Design the hub that joins a track's drive sprocket to its shaft. Axial places count from the track's mid-plane, inboard negative. The 25 mm shaft has a shoulder at −40 and a key 8 mm wide and 70 mm long that stands 3 mm proud; a spacer tube bears on the hub at +35. The sprocket is a stack with 50.5 mm bores: a 12 mm disc ending at −20, a toothed plate from −10 to +10, a 10 mm packer and a second disc. Four M10 bolts on an 80 mm circle clamp it. Peak torque is 286 N m in either direction, in wet soil. 100 a year.

The 10 mm gap between disc and plate is where the hub can grip the stack, so its flange fills exactly that, from −20 to −10. At 104 mm across it leaves 6.5 mm of metal outside the 11 mm bolt holes. The 50 mm pilot centres every layer.

I turn it from C45. The key carries 286 / 0.0125 = 22.9 kN on 3 × 62 mm, or 123 MPa, which is why the hub is 75 mm long and not just as wide as the stack. Its ends meet shoulder and spacer, so it is clamped along the shaft. The keyway runs right through, so it can be broached, and leaves 9.2 mm of wall. Bore, outboard pilot and the flange's outboard face are cut in one chucking, so the toothed plate sits square to the shaft. The hub is then turned round and trued to its bore for the inboard pilot and face. In their 50.5 mm bores the layers can still sit up to 0.25 mm off centre, which a track drive can bear.

The model, in CadQuery:

```python
"""Sprocket hub."""

import cadquery as cq

CLEAR = {3: 3.4, 4: 4.5, 5: 5.5, 6: 6.6, 8: 9, 10: 11, 16: 17.5}  # clearance holes, by thread
TRACK_Y = 425
FRAME_T = 6
FRAME_GAP = 104
FRAME_OUT = TRACK_Y + FRAME_GAP / 2 + FRAME_T
GROOVE_W = 40
DISC_BOLT_CIRCLE = 80
HUB_FLANGE_D = 104
PACKER_T = 10
SPROCKET_PILOT = 50
SHAFT_D = 25
HUB_TAIL = 40
KEY_W = 8
KEYWAY_DEEP = 3.3


def keyway(bore, start, length):
    """A hub's keyway on +x, for a DIN 6885 key."""
    return cq.Workplane("XY", origin=(0, 0, start)).box(
        bore / 2 + KEYWAY_DEEP, KEY_W, length, centered=(False, True, False)
    )


pilot, flange, nose = SPROCKET_PILOT / 2, -GROOVE_W / 2, FRAME_OUT - TRACK_Y

hub = (
    cq.Workplane("XZ")
    .polyline([
        (SHAFT_D / 2, 0.6 - HUB_TAIL),
        (SHAFT_D / 2 + 0.6, -HUB_TAIL),
        (pilot - 1, -HUB_TAIL),
        (pilot, 1 - HUB_TAIL),
        (pilot, flange),
        (HUB_FLANGE_D / 2, flange),
        (HUB_FLANGE_D / 2, flange + PACKER_T),
        (pilot, flange + PACKER_T),
        (pilot, HUB_TAIL - 6),
        (pilot - 1, HUB_TAIL - 5),
        (SHAFT_D / 2, HUB_TAIL - 5),
    ])
    .close()
    .revolve(360, (0, 0, 0), (0, 1, 0))
)
hub = hub.cut(keyway(SHAFT_D, -HUB_TAIL, nose + HUB_TAIL))

bolt_holes = (
    cq.Workplane("XY", origin=(0, 0, flange))
    .polarArray(DISC_BOLT_CIRCLE / 2, 45, 360, 4)
    .circle(CLEAR[10] / 2)
    .extrude(PACKER_T)
)

result = hub.cut(bolt_holes)
```
